The robot's battery, 6 kg with a base of 146 x 190 mm, stands in a sheet-steel tray and is pressed down by a lid. Something has to lie between steel and pack, to stop rattling and protect the pack's underside. The tray's floor is 147 x 191 mm between its walls, and the bends at their feet have an inner radius of 2 mm. Four nut heads, 8.7 mm across, stand 2 mm above the floor at 50 mm to each side and 70 mm ahead of and behind the middle. The pack must not touch them.

The robot crosses 10 mm sills all day. The part must stay in place when the battery is lifted out. 200 a year.

Rubber 3 mm thick keeps the pack 1 mm above the nut heads, and a flat sheet is all that the job needs. The load is small: 59 N on about 25,000 mm² is 0.002 MPa, so the pad hardly sinks under the weight alone. I use EPDM, which ages well, with a self-adhesive back that holds it when the pack comes out. It is cut by laser, so it needs no die.

The outline is 140 x 184 mm with 8 mm corners. That stays 3.5 mm inside the tray's walls and so lies flat, clear of the 2 mm bends. Four 13 mm holes leave about 2 mm round each nut head, enough to stick the pad down by hand without lining it up exactly.

The part in FreeCAD (millimetres):

```python
"""Battery pad."""

import FreeCAD as App
import Part
from FreeCAD import Vector


def four(x, y, about=(0, 0)):
    return [(about[0] + i * x, about[1] + j * y) for i in (1, -1) for j in (1, -1)]


HEAD_ROOM_D = 13
CORNER_R = 8
BATTERY = (146, 190, 127)
PAD_T = 3
TRAY_HOLES = four(50, 70)


def holes(points, d, depth):
    """Round holes up from z = 0."""
    return [Part.makeCylinder(d / 2, depth, Vector(x, y, 0)) for x, y in points]


length, width = BATTERY[0] - 6, BATTERY[1] - 6
pad = Part.makeBox(length, width, PAD_T, Vector(-length / 2, -width / 2, 0))
corners = [
    e for e in pad.Edges
    if e.BoundBox.XLength < 0.01 and e.BoundBox.YLength < 0.01
]
pad = pad.makeFillet(CORNER_R, corners)
pad = pad.cut(holes(TRAY_HOLES, HEAD_ROOM_D, PAD_T))

result = pad
Part.show(result)
```
